This upright side of a palletizing robot's turret holds the shoulder drive and the fixed pivot of a levelling rod.

Positions are (forward, up) in mm from the shoulder axis.
- It stands on a disc 137 below; its foot may run from 290 behind to 80 ahead.
- The reducer sits inside: flange 189 across, twelve M8 on a 164 circle starting at −8°, an 8 mm dowel on that circle at 7°. A motor adapter, 184 across with a 148.8 sleeve, sits outside. They need 18 mm of plate between true faces. Peak torque 1,960 N m.
- Rod pivot: a 25 mm pin at (−128.4, 140.1), loaded with 1.2 kN, 34 outside the outer face.
- Two M8 × 1 switches on a 108 radius, at −30° and 143°.
- Leads of 10, 6.5 and twice 3.5 mm pass inward below the reducer.
- 60 a year.

One flat plate can hold both drive and rod pivot, so their distance does not depend on a joint. It is laser-cut from 20 mm S235 and welded into the turret.

Welding pulls the plate out of true. Afterwards both sides are spot-faced 1 mm deep, 191 mm wide for the reducer and 186 for the adapter, which leaves the 18 mm asked for. The 149 mm bore is cut with them. A round of 98 mm radius keeps 11 mm of metal outside the screw holes.

Behind the seat a post rises to a horn of 36 mm radius round the pin. Where the post is 84 mm wide, the rod's push gives 1,200 × 110 / 23,500 = 6 MPa in the plate's plane, and at most 1,200 × 44 / 5,600 = 9 MPa across it. A notch parts horn and seat; an ear in it carries one switch, and a bulge on the front edge the other. A 28 mm hole near the foot takes a cable bush.

The part in CadQuery (millimetres):

```python
"""Horn cheek."""

import math
import cadquery as cq

SHOULDER_RISE = 385
LEG_L = 190
HORN_ANGLE = 132.5
LEAD_IN, EDGE = 0.5, 1.5  # chamfers at a mouth and at a plate's rim
METRIC = {3: (0.5, 3.4, 5.5, 2.5), 4: (0.7, 4.5, 7, 3), 5: (0.8, 5.5, 8.5, 4), 6: (1, 6.6, 10, 5), 8: (1.25, 9, 13, 6), 10: (1.5, 11, 16, 8), 12: (1.75, 13.5, 18, 10)}
PEDESTAL_H = 755
BASE_T = 19
WALL_H = 197.5
DECK_T = 14.5
CASE_D = 189
CASE_PCD = 164
CASE_BOLTS = 12
SEAT_T = 20
SEAT_BORE = 149
SKIM, SKIM_ROOM = 1, 2  # what is milled off a datum face after welding; both sides of that plate are spot-faced so much wider than what lies on them
CASE_DOWEL_ANGLE = 15
DRIVE_DOWEL_D = 8
ADAPTER_D = 184
MOTOR_TURN = 8
DISC_T = 15
DISC_GAP = 2
CHEEK_R = 98
CHEEK_BACK = 212
CHEEK_FRONT = 78
HORN_R = 36
CABLE_HOLES = [(12, -112), (-38, -106)]
CABLE_HOLE_D = 28
SWITCH_R = 108
SWITCH_ANGLES = (-30, 143)
BALL_BEARING = (25, 42, 9)


def polar(radius, angle):
    return radius * math.cos(math.radians(angle)), radius * math.sin(math.radians(angle))


def circle_of(pcd, count, start=0):
    return [polar(pcd / 2, start + 360 * k / count) for k in range(count)]


BASE_TOP = PEDESTAL_H + BASE_T
SHOULDER_Z = PEDESTAL_H + SHOULDER_RISE
DISC_Z = BASE_TOP + WALL_H + DECK_T + DISC_GAP
DISC_TOP = DISC_Z + DISC_T
CHEEK_FOOT = SHOULDER_Z - DISC_TOP
HORN = polar(LEG_L, HORN_ANGLE)
PIN_D = BALL_BEARING[0]
CASE_DOWELS = [polar(CASE_PCD / 2, angle) for angle in (90 - CASE_DOWEL_ANGLE, CASE_DOWEL_ANGLE - MOTOR_TURN, 180 - CASE_DOWEL_ANGLE - MOTOR_TURN)]  # in waist seat, horn cheek and far cheek
CHEEK_HOLES = circle_of(CASE_PCD, CASE_BOLTS, -MOTOR_TURN)
SWITCHES = [polar(SWITCH_R, angle) for angle in SWITCH_ANGLES]


def outline(*corners):
    """A polygon as a sketch; a corner is (x, y), or (x, y, radius) if it is rounded."""
    points = [corner[:2] for corner in corners]
    shape = cq.Sketch().polygon(points + points[:1])
    for x, y, *radius in corners:
        if radius:
            shape = round_off(shape, radius[0], (x, y))
    return shape


def round_off(sketch, radius, *spots):
    """Rounds the sketch's corner nearest to each spot."""
    for spot in spots:
        nearest = cq.selectors.NearestToPointSelector((*spot, 0))
        sketch = sketch.reset().vertices(nearest).fillet(radius).reset()
    return sketch


def at(part, spots, z):
    """Places for holes that start on the face at z."""
    return part.copyWorkplane(cq.Workplane("XY", origin=(0, 0, z))).pushPoints(spots)


def under(part, spots, z=0):
    """Places for holes that start on a face that looks down."""
    plane = cq.Plane(origin=(0, 0, z), xDir=(1, 0, 0), normal=(0, 0, -1))
    return part.copyWorkplane(cq.Workplane(plane)).pushPoints([(x, -y) for x, y in spots])


def seat(places, diameter, depth=None):
    """A fitting bore with its lead-in."""
    return places.cskHole(diameter, diameter + 2 * LEAD_IN, 90, depth)


def clear(size):
    return METRIC[size][1]


CHEEK_NOSE = [(CHEEK_FRONT, -CHEEK_FOOT), (CHEEK_FRONT, -92, 12), (102, -70, 6), (104, -38, 6), (90, -20), (0, 0)]

horn = [(-132, 110), (-128, 30, 22), (-98, 36, 10), (-90, 50), (-102, 62, 4), (-86, 82, 4), (-70, 66)]
horn_dx, horn_dy = polar(HORN_R, 128)
shape = (
    outline((-CHEEK_BACK, -CHEEK_FOOT), *CHEEK_NOSE, *reversed(horn), HORN, (HORN[0] + horn_dx, HORN[1] + horn_dy), (-CHEEK_BACK, 122, 15))
    .circle(CHEEK_R)
    .push([HORN])
    .circle(HORN_R)
    .reset()
    .clean()
)
shape = round_off(shape, 6, (-131, 102), (-76, 62), (95, -25), (-90, 50))

cheek = cq.Workplane("XY").placeSketch(shape).extrude(SEAT_T)
cheek = cheek.faces(">Z").edges().chamfer(EDGE)

# The two spot faces, the bore, the screw holes and the dowel hole for the main reducer
cheek = under(cheek, [(0, 0)]).circle((CASE_D + SKIM_ROOM) / 2).cutBlind(-SKIM)
cheek = at(cheek, [(0, 0)], SEAT_T).circle((ADAPTER_D + SKIM_ROOM) / 2).cutBlind(-SKIM)
cheek = seat(at(cheek, [(0, 0)], SEAT_T - SKIM), SEAT_BORE)
cheek = seat(at(cheek, [CASE_DOWELS[1]], SEAT_T - SKIM), DRIVE_DOWEL_D)
cheek = at(cheek, CHEEK_HOLES, SEAT_T).hole(clear(8))

# Cable hole, with a lead-in on both sides
cheek = seat(at(cheek, [CABLE_HOLES[0]], SEAT_T), CABLE_HOLE_D)
cheek = seat(under(cheek, [CABLE_HOLES[0]]), CABLE_HOLE_D, 1)

# Horn pin and switches
cheek = seat(under(cheek, [HORN]), PIN_D)
cheek = at(cheek, SWITCHES, SEAT_T).hole(8)

result = cheek
```
